In a hand-held holder, a glass syringe's round flange must stay against a shoulder in front of it, or the measured volume shifts. Design the spring that pushes it there.

Datum: the flange's rear face, on the syringe's axis.
- The flange is 13 mm in diameter. It needs about 6 N forward, and may be pushed back 0.5 mm, where two ribs stop it. The ribs' inner faces are 10.6 mm apart.
- The holder is an open channel of 6.7 mm radius below the axis. From 8 to 13.5 mm behind the datum, its walls rise as high as 5.1 mm above the axis on the right, seen from behind, and 4.4 mm on the left.
- It offers two vertical holes, 0.85 mm in diameter, 14.8 mm behind the datum and 7.75 mm to each side. They run from 3.2 mm above the axis to 2.7 mm below it.
- The syringe is laid in and lifted out from above, without tools, with its 0.7 mm plunger rod and the rod's 7.4 mm end button in place.
- The spring stays in the holder and is wiped with ethanol.
- 2,000 a year.

The rod runs through the middle of the flange and has to leave upward, so the spring is a loop that is open at the top. One piece of 0.8 mm stainless spring wire with six bends does it. Two tails stand in the holes, two arms run forward above the channel, and two legs drop to a crossbar that presses the flange 4.9 mm below the axis. The legs pass between the ribs.

The right arm, seen from behind, passes over the channel's wall, whose top is 5.1 mm above the axis. With its underside at 4.6 mm it would run 0.5 mm into the wall, so both arms lie with their undersides 5.5 mm above the axis. The flange's load lowers them by about 0.2 mm where they cross the wall, which leaves 5.5 - 0.2 - 5.1 = 0.2 mm.

Each leg carries 3 N, 10.8 mm below the bend at the tail: 3 x 10.8 / 0.050 mm³ = 650 MPa, modest for spring wire. Leg, arm and the free part of the tail give about 0.3 + 0.9 + 0.2 = 1.4 mm at that load, so the crossbar is set 1.4 mm into the flange's place. Set in by only 0.3 mm, it would press with 6 x 0.3 / 1.4 = 1.3 N. The program draws the spring free, as it is bent. The load also lowers the crossbar by about 1.2 mm, so it is drawn 3.7 mm below the axis to sit at 4.9 mm. With so much travel, small errors in the flange's thickness hardly change the force.

The tails are 0.3 mm closer to the middle than their holes, on each side. Sprung apart to enter, they pinch the holder, but weakly. The wire gives about 1 mm sideways per newton, so each tail presses with 0.3 N, and at a friction of 0.3 the two hold only 2 x 0.3 x 0.3 = 0.2 N. That carries the spring's weight, but a wiping cloth could pull it out when no syringe is in. Each tail is therefore wetted with epoxy before it enters its hole. It stands 5.6 mm deep there, so the bond covers 3.14 x 0.8 x 5.6 = 14 mm² and holds 14 N even at a poor 1 MPa. The spring is then in the holder for good.

CAD program (build123d, mm):

```python
"""Flange spring, drawn free, as it is bent. The tails are sprung apart to enter their holes, and are bonded there with epoxy.

The brief's datum lies at x 77.7, y 0, z 36.5; x runs backward and z up.
"""

from build123d import *

FLANGE_T = 2.2
FLANGE_X = 75.5
WIRE_D, WIRE_R, WIRE_PRELOAD, WIRE_X, WIRE_Y, WIRE_Z = 0.8, 1.6, 1.4, 92.5, 7.75, 42.4  # the preload gives 6 N; the arms clear the channel's wall
WIRE_TAIL = 8.3
WIRE_PINCH = 0.3
WIRE_HALF = [(WIRE_X, WIRE_Y - WIRE_PINCH, WIRE_Z - WIRE_TAIL), (WIRE_X, WIRE_Y - WIRE_PINCH, WIRE_Z), (81, 5.3, WIRE_Z),
             (FLANGE_X + FLANGE_T + WIRE_D / 2 - WIRE_PRELOAD, 3.5, 32.8)]  # the flange's load lowers it to 31.6
WIRE = WIRE_HALF + [(x, -y, z) for x, y, z in WIRE_HALF[::-1]]

with BuildPart() as spring:
    with BuildLine() as path:
        FilletPolyline(*WIRE, radius=WIRE_R)
    with BuildSketch(Plane(WIRE[0])):
        Circle(WIRE_D / 2)
    sweep(path=path.wire())

result = spring.part
```
